Seal the foot of a motor's connector pedestal against the flat top of the frame, to IP67.

Origin: the connector's axis, y toward the motor's flange. The foot is 50 wide (x) and 56 long, with 4 mm corners, centred on y = 3. Its wall is 3 thick. The outer 1.2 of that wall is a metal rim that touches the frame; inside the rim the foot stands 0.8 off the frame. M3 screws pass at the corners of a 31.75 square, from outside and with no seal under their heads, through posts at least 7 wide that join the wall and also end 0.8 off the frame. Inside, keep clear of a lead grommet, 22 × 16 over its lip, at y = -9, and of an earth terminal covering x = -19 to -1, y = 0 to 8. The frame may reach 100 C. 6,000 a year.

The rim fixes the gap at 0.8, so a 1 mm sheet is squeezed by 20 per cent however hard the screws pull. Nitrile sheet cut on a steel-rule die suits a flat part with several openings.

The outline is 47 × 53, which leaves 0.3 inside the rim all round for the rubber to spread. The outer strip is 3 wide at the sides and 2.5 at the ends; 1.5 of it lies under the pedestal's wall, and that is the sealing width.

Two openings cross in the middle. One, 23 × 48, clears the grommet's lip by 0.5 at each side. The other, 41 × 21.75, gives the earth terminal room on bare metal. What remains at the corners is squeezed under the posts, at least 1.8 wide round each of the four 3.4 screw holes, and stops the water that comes down the screws. It also keeps the thin frame of rubber in shape while it is laid in.

The model, in CadQuery:

```python
"""Pedestal gasket."""

import cadquery as cq

GASKET_T = 1
BED_RIM = 1.2
WINDOW_W = 20
POWER = dict(holes=31.75)
SCREW_HOLE = 3.4
PEDESTAL_W, PEDESTAL_L, PEDESTAL_SHIFT, PEDESTAL_R = 50, 56, 3, 4
PEDESTAL_POST = 7


def rounded_sheet(w, length, r, y=0):
    return (
        cq.Workplane("XY")
        .center(0, y)
        .rect(w, length)
        .extrude(GASKET_T)
        .edges("|Z")
        .fillet(r)
    )


inset = BED_RIM + 0.3
gasket = rounded_sheet(PEDESTAL_W - 2 * inset, PEDESTAL_L - 2 * inset, PEDESTAL_R - inset / 2, PEDESTAL_SHIFT)
window = rounded_sheet(WINDOW_W + 3, PEDESTAL_L - 8, 3, PEDESTAL_SHIFT)
earth = rounded_sheet(PEDESTAL_W - 9, POWER["holes"] - PEDESTAL_POST - 3, 3)  # room for the earth terminal
screws = (
    cq.Workplane("XY")
    .rect(POWER["holes"], POWER["holes"], forConstruction=True)
    .vertices()
    .circle(SCREW_HOLE / 2)
    .extrude(GASKET_T)
)

result = gasket.cut(window).cut(earth).cut(screws)
```
